- Takes the drive from a servo motor to the wheel that rolls a robot's wrist.
- Datum: the motor's flange, distances along its shaft.
- Motor shaft: Ø24 × 50 mm, with an 8 × 7 × 32 key centred at 28 mm and an M8 thread 20 mm deep in its end.
- Round the shaft, the motor's Ø110 spigot stands 8 mm out from the flange.
- Mating wheel: 60 teeth, module 2, 20°, face from 80 to 98 mm, on an axis 90 mm away.
- Two more wheels, Ø124, turn on that same axis at 32 to 50 mm and 56 to 74 mm.
- Torque 12 N m steadily and 17 N m in starts and stops, both ways, at up to 3,750 rpm.
- Little backlash, in a closed, greased gear room.
- 2,000 a year, at a tight cost.

With 90 mm between the axes and 60 teeth on the wheel, the pinion has 30 teeth. They lie 30 mm beyond the end of the motor's shaft, so the pinion needs a long hub. The two other wheels reach to within 28 mm of its axis; a Ø40 hub passes them with 8 mm to spare and keeps 4.7 mm of wall over the keyway.

Inside, a web 8 mm thick rests on the shaft's end. An M8 bolt through it draws the pinion home, and its head goes in through a Ø18 bore from the toothed end.

The web closes the bore, so a keyway that stopped blind at 46 mm couldn't be slotted: the tool would have nowhere to run out. A turned groove, Ø32 from 46 to 50 mm, gives it 4 mm. The groove clears the keyway's corners, which lie at Ø31.6, and leaves 4 mm of wall.

The tooth force is 17/0.030 = 570 N, which gives about 44 MPa at the root of an 18 mm face. Strength is no problem, so accuracy and cost choose the process. The blank is turned from 16MnCr5, hobbed, shaved to size and nitrided without a quench, so that the teeth keep their shape. Shaving replaces flank grinding; lapping with the mate would spoil the flanks, since spur teeth don't slide at the pitch line and would wear only above and below it. Each tooth is 0.09 mm thin, for backlash on fixed centres.

The part in build123d (millimetres):

```python
"""J4 pinion."""

import math
from dataclasses import dataclass, replace
from build123d import *

PITCH = {3: 0.5, 4: 0.7, 5: 0.8, 6: 1, 8: 1.25, 10: 1.5, 12: 1.75, 14: 1.5, 16: 2, 20: 2.5, 24: 2}
TAP_DRILL = {3: 2.5, 4: 3.3, 5: 4.2, 6: 5, 8: 6.8, 10: 8.5, 12: 10.2, 14: 12.5, 16: 14, 20: 17.5, 24: 22}
CLEARANCE = {3: 3.4, 4: 4.5, 5: 5.5, 6: 6.6, 8: 9, 10: 11, 12: 14, 14: 14.5, 16: 17.5, 20: 22}
COUNTERBORE = {4: 8, 5: 10, 6: 11, 8: 14, 10: 18, 12: 20, 16: 26, 20: 33}
LEAD_IN = 0.5
CUT = Mode.SUBTRACT


def along_z(x=0, y=0):
    return Plane((x, y, 0), (1, 0, 0), (0, 0, 1))


def level(z):
    return Plane.XY.offset(z)


def flipped(plane):
    return Plane(plane.origin, plane.x_dir, -plane.z_dir)


def polar(radius, angle):
    return radius * math.cos(math.radians(angle)), radius * math.sin(math.radians(angle))


def bolt_circle(d, count):
    return [polar(d / 2, (k + 0.5) * 360 / count) for k in range(count)]


def oblong(x0, x1, y0, y1, r=0):
    return [(x0, y0, r), (x1, y0, r), (x1, y1, r), (x0, y1, r)]


def outline(points, at=Plane.XY):
    """A closed sketch through (u, v) or (u, v, corner radius)."""
    with BuildSketch(at) as sketch:
        Polygon(*[p[:2] for p in points], align=None)
        for r in sorted({p[2] for p in points if len(p) > 2 and p[2]}):
            rounded = [p[:2] for p in points if r in p[2:]]
            fillet([v for v in sketch.vertices() if any(math.dist((v.X, v.Y), p) < 0.001 for p in rounded)], r)
    return sketch.sketch


def rounded_prism(points, at, height, edge):
    with BuildPart() as prism:
        extrude(outline(points, at), height, dir=at.z_dir)
        fillet(prism.faces().filter_by(Axis(at.origin, at.z_dir)).edges(), edge)
    return prism.part


def slab(points, low, high, at=Plane.XY, mode=Mode.ADD, edge=0, draft=0):
    """Extrudes an outline between two heights of a plane, with rounded edges or with draft."""
    if edge:
        add(rounded_prism(points, at.offset(low), high - low, edge), mode=mode)
    else:
        extrude(outline(points, at.offset(low)), high - low, dir=at.z_dir, taper=draft, mode=mode)


def turned(profile, at=Plane.XY, mode=Mode.ADD):
    """Revolves a profile in (radius, height) about a plane's normal."""
    revolve(outline(profile, Plane(at.origin, at.x_dir, -at.y_dir)), Axis(at.origin, at.z_dir), mode=mode)


def disc(d, low, high, at=Plane.XY, mode=Mode.ADD, bore=0):
    turned(oblong(bore / 2, d / 2, low, high), at, mode)


def steps(rows, inside=False):
    """Rows of (diameter, from, to) as a contour in (radius, height), with a lead-in on each outer corner."""
    way, contour = -1 if inside else 1, []
    for k, (d, z0, z1) in enumerate(rows):
        r, eased = d / 2, d / 2 - way * LEAD_IN
        first = d and (k == 0 or way * (d - rows[k - 1][0]) > 3 * LEAD_IN)
        last = d and (k == len(rows) - 1 or way * (d - rows[k + 1][0]) > 3 * LEAD_IN)
        contour += [(eased, z0), (r, z0 + LEAD_IN)] if first else [(r, z0)]
        contour += [(r, z1 - LEAD_IN), (eased, z1)] if last else [(r, z1)]
    return contour


@dataclass
class Round:
    """A turned shape: its outer and inner contour in (radius, height), both rising."""

    outer: list
    inner: list = ()

    @property
    def profile(self):
        return self.outer + (list(self.inner[::-1]) or [(0, self.outer[-1][1]), (0, self.outer[0][1])])


def stepped(outer, inner=()):
    return Round(steps(outer), steps(inner, inside=True))


@dataclass
class Holes:
    """Holes in a face that looks along the plane's normal: "clear" or "tap" for a thread size, "ream" or "plain" for a diameter."""

    plane: Plane
    spots: list
    size: float
    depth: float
    kind: str = "clear"
    sink: float = 0  # depth of the counterbore
    pilot: float = 0  # depth of the tap drill, where it runs on into a room
    through: bool = False

    @property
    def d(self):
        return CLEARANCE[self.size] if self.kind == "clear" else self.size

    @property
    def drilled(self):
        return self.pilot or self.depth + (4 if self.through else 2) * PITCH[self.size]

    @property
    def mouths(self):
        return [self.plane.location * Pos(u, v) for u, v in self.spots]

    def tapped(self, depth, gap=0, through=False):
        """The threads for these screws in the piece underneath."""
        return Holes(self.plane.offset(-self.depth - gap), self.spots, self.size, depth, "tap", through=through)

    def passing(self, grip, sink=0):
        """The clearance holes for these threads in the piece on top."""
        return Holes(self.plane.offset(grip + sink), self.spots, self.size, grip + sink, "clear", sink)

    def opposite(self, depth, gap=0):
        """The same holes in the face that lies against this one."""
        return replace(self, plane=flipped(self.plane.offset(gap)), spots=[(u, -v) for u, v in self.spots], depth=depth)

    def on(self, plane):
        return replace(self, plane=Plane(plane.location * self.plane.location))


def hole_shape(holes):
    with BuildPart() as hole:
        disc(holes.d, -holes.depth, 0)
        if holes.kind == "tap":
            disc(TAP_DRILL[holes.size], -holes.drilled, 0)
        if holes.sink:
            disc(COUNTERBORE[holes.size], -holes.sink, 0)
    return hole.part.solid()


def drill(*sets):
    if sets:
        add([mouth * shape for holes, shape in zip(sets, map(hole_shape, sets)) for mouth in holes.mouths], mode=CUT)


@dataclass
class Key:
    """A parallel key to DIN 6885; it lies on the +x side of its shaft."""

    width: float
    height: float
    length: float
    seat: float

    def top(self, shaft):
        return shaft / 2 - self.seat + self.height

    def way(self, shaft):
        return self.top(shaft) + 0.3

    def place(self, shaft, z):
        return Pos(shaft / 2 - self.seat, 0, z)


def keyway(key, shaft, low, high):
    slab(oblong(0, key.way(shaft), -key.width / 2, key.width / 2), low, high, mode=CUT)


@dataclass
class Plug:
    """A keyed right-angle plug: it stands on z = 0, and its lead leaves along +x."""

    d: float
    socket: float
    height: float
    reach: float


@dataclass
class Motor:
    flange: float
    flange_t: float
    length: float
    spigot: float
    circle: float
    screw: int
    shaft: float
    shaft_length: float
    key: Key
    dome: float
    plug: Plug
    lugs: tuple = ()  # the directions of its lifting lugs

    @property
    def flats(self):
        return self.flange - 4

    @property
    def draw_thread(self):
        return Holes(flipped(level(-self.shaft_length)), [(0, 0)], 8, 20, "tap")

    @property
    def holes(self):
        return Holes(level(self.flange_t), bolt_circle(self.circle, 4), self.screw, self.flange_t)

    @property
    def cap_seat(self):
        return level(self.length + GASKET_GAP)

    @property
    def cap_holes(self):
        return Holes(level(CAP_H), bolt_circle(self.flats - 15, 4), 4, CAP_H, sink=CAP_H - CAP_WALL)

    @property
    def cap_threads(self):
        return self.cap_holes.tapped(10).on(self.cap_seat)

    @property
    def power_socket(self):
        return Plane((self.flats / 2 + 6, 0, self.length - 34), (0, 1, 0), (1, 0, 0))

    @property
    def signal_socket(self):
        return along_z(self.flats / 2 - 15).offset(self.length + GASKET_GAP + BLOCK_H + 2)


SMALL = Motor(130, 14, 160, 110, 145, 8, 24, 50, Key(8, 7, 32, 4), 72, Plug(36, 23, 26, 58))
CAP_H = 16
BLOCK_H = 28
CAP_WALL = 3
GASKET_GAP = 2
PINION_WEB = 8
MODULE, PRESSURE_ANGLE = 2, 20
BACKLASH, SPUR_BACKLASH = 0.06, 0.09  # off each tooth: of mitres and splines, and of the spur gears on their fixed centres


def half_tooth(radius, module, teeth, thinning):
    """Half the angle, in degrees, that an involute tooth takes at a radius."""
    involute = lambda a: math.tan(a) - a
    pitch, angle = module * teeth / 2, math.radians(PRESSURE_ANGLE)
    return math.degrees((math.pi * module / 2 - thinning) / (2 * pitch) + involute(angle) - involute(math.acos(min(pitch * math.cos(angle) / radius, 1))))


def gap_flank(module, teeth, dedendum=1.25, thinning=BACKLASH):
    """One flank of the tooth gap on +x: its root, and three points of the involute."""
    pitch = module * teeth / 2
    root, tip = pitch - dedendum * module, pitch + 1.1 * module
    start = max(pitch * math.cos(math.radians(PRESSURE_ANGLE)), root + 0.25 * module)
    return [polar(r, 180 / teeth - half_tooth(r, module, teeth, thinning)) for r in (root, start, (start + tip) / 2, tip)]


def gap_sketch(flank, at):
    other = [(x, -y) for x, y in flank]
    with BuildSketch(at) as gap:
        with BuildLine():
            Polyline(flank[1], flank[0], other[0], other[1])
            ThreePointArc(*flank[1:])
            ThreePointArc(*other[1:])
            Polyline(flank[3], (flank[3][0] + 1, 0), other[3])
        make_face()
    return gap.sketch


def cut_teeth(module, teeth, low, high, thinning=BACKLASH):
    """Leaves a tooth on +x."""
    gap = extrude(gap_sketch(gap_flank(module, teeth, thinning=thinning), level(low)), high - low, mode=Mode.PRIVATE)
    with PolarLocations(0, teeth, 180 / teeth):
        add(gap, mode=CUT)


def tip_d(teeth):
    return MODULE * (teeth + 2)


@dataclass
class Spur:
    teeth: int
    face: tuple
    blank: Round
    shaft: float
    key: Key
    keyed: tuple
    holes: tuple = ()


PINION_TEETH = 30
GEAR_W = 18
GEARBOX_X = 210  # the wrist motors' flanges
WHEEL_X = {4: 290, 5: 266, 6: 242}
PINION_HUB, PINION_SEAT = 40, SMALL.shaft_length + PINION_WEB  # the draw bolt's head lies on the seat
KEY_GROOVE = (32, 46, SMALL.shaft_length)  # diameter, from, to: the keyway's slotting tool runs out in it


def wrist_pinion(axis):
    start = WHEEL_X[axis] - GEARBOX_X
    end = start + GEAR_W
    outer = [(PINION_HUB, 10, start), (tip_d(PINION_TEETH), start, end)]
    inner = [(SMALL.shaft, 10, KEY_GROOVE[1]), KEY_GROOVE, (CLEARANCE[8], SMALL.shaft_length, PINION_SEAT)]
    if end > PINION_SEAT:
        inner.append((18, PINION_SEAT, end))
    else:
        outer.append((PINION_HUB, end, PINION_SEAT))
    return Spur(PINION_TEETH, (start, end), stepped(outer, inner), SMALL.shaft, SMALL.key, (10, KEY_GROOVE[1]))


PINIONS = {axis: wrist_pinion(axis) for axis in WHEEL_X}
g = PINIONS[4]

with BuildPart() as gear:
    turned(g.blank.profile)
    keyway(g.key, g.shaft, *g.keyed)
    drill(*g.holes)
    cut_teeth(MODULE, g.teeth, *g.face, SPUR_BACKLASH)

result = gear.part
```
